If the drive of our sheet take-off machine fails to brake, rubber buffers stop the gripper carriage. Please design the part that holds a buffer at the dryer end of each side rail.

Measure from the rail's top, on the centre line of its T-slot for M6, below the face that the buffer bears on. The buffer is 25 mm across, with an M6 stud 10 mm long, and its axis lies 41 mm up. Two buffers share 14 J and give 12 mm, so each pushes back with 2 x 7 / 0.012 = 1.17 kN, away from the carriage.

Space is tight. The guide rail ends 25 mm in front of the face. Behind the face the side rail runs on for 105 mm, and a cover closes at 108 mm. A drive plate stands 20 mm outward of the centre line. A bearing housing hangs overhead: 47.8 mm above the rail at 8 mm behind the face, and 34 mm at 45 mm behind.

Yearly need: 400.

An angle folded from 8 mm S235 does this without a weld: laser cut, bent once, drilled, tapped and zinc plated.

The foot runs 105 mm back from the buffer's face, since the guide rail blocks the way forward. It is 38 mm wide, which leaves 1 mm to the drive plate. The upright ends 47 mm above the rail, just under the bearing housing. The buffer's stud screws straight into it.

Thickness follows from the blow. The foot bends most at its front screw hole, where 31.4 mm of width is left. There 1170 N x 37 mm on a section modulus of 335 mm³ gives 129 MPa, against a yield of 235. In 6 mm sheet the same sum gives 236 MPa, so the bracket would start to bend for good.

The M6 screws sit 25 and 90 mm behind the face. The front one is as near the upright as its head allows, about 2 mm clear of the bend's 10 mm inside radius.

The part in FreeCAD (millimetres):

```python
"""Stop bracket. The origin lies under the face that carries the buffer."""

import math

import FreeCAD as App
import Part
from FreeCAD import Vector

CLEAR = {3: 3.4, 4: 4.5, 5: 5.5, 6: 6.6, 8: 9, 10: 11}
GRID = 40
DECK_Z = 850
SIDE_RAIL_L = 1620
RAIL_Z = DECK_Z + 2 * GRID
STOP_X = 705
BUFFER_Z = 971
STOP_T, STOP_TOP_Z, STOP_SCREWS = 8, 977, (-795, -730)
X, Y, Z = Vector(1, 0, 0), Vector(0, 1, 0), Vector(0, 0, 1)


def drill(part, points, way, d, depth):
    """Holes in the part, from points along way."""
    return part.cut([Part.makeCylinder(d / 2, depth, p, way) for p in points])


def pierce(part, points, d):
    """Holes along z, right through the part."""
    box = part.BoundBox
    starts = [Vector(x, y, box.ZMin - 1) for x, y in points]
    return drill(part, starts, Z, d, box.ZLength + 2)


def folded(x_end, z_end, t, width, radius):
    """Sheet of thickness t, bent up from x_end to z_end with its outer faces on x = 0 and z = 0; radius is the inside one."""
    outer = radius + t
    centre = Vector(-outer, 0, outer)
    diagonal = Vector(math.sqrt(0.5), 0, -math.sqrt(0.5))

    p1 = Vector(x_end, -width / 2, 0)
    p2 = Vector(-outer, -width / 2, 0)
    p3 = Vector(0, -width / 2, outer)
    p4 = Vector(0, -width / 2, z_end)
    p5 = Vector(-t, -width / 2, z_end)
    p6 = Vector(-t, -width / 2, outer)
    p7 = Vector(-outer, -width / 2, t)
    p8 = Vector(x_end, -width / 2, t)
    centre.y = -width / 2

    wire = Part.Wire([
        Part.LineSegment(p1, p2).toShape(),
        Part.Arc(p2, centre + diagonal * outer, p3).toShape(),
        Part.LineSegment(p3, p4).toShape(),
        Part.LineSegment(p4, p5).toShape(),
        Part.LineSegment(p5, p6).toShape(),
        Part.Arc(p6, centre + diagonal * radius, p7).toShape(),
        Part.LineSegment(p7, p8).toShape(),
        Part.LineSegment(p8, p1).toShape(),
    ])
    return Part.Face(wire).extrude(Y * width)


bracket = folded(STOP_X - SIDE_RAIL_L / 2, STOP_TOP_Z - RAIL_Z, STOP_T, GRID - 2, 1.25 * STOP_T)
bracket = pierce(bracket, [(x + STOP_X, 0) for x in STOP_SCREWS], CLEAR[6])
bracket = drill(bracket, [Vector(0, 0, BUFFER_Z - RAIL_Z)], -X, 6, STOP_T)

result = bracket
Part.show(result)
```
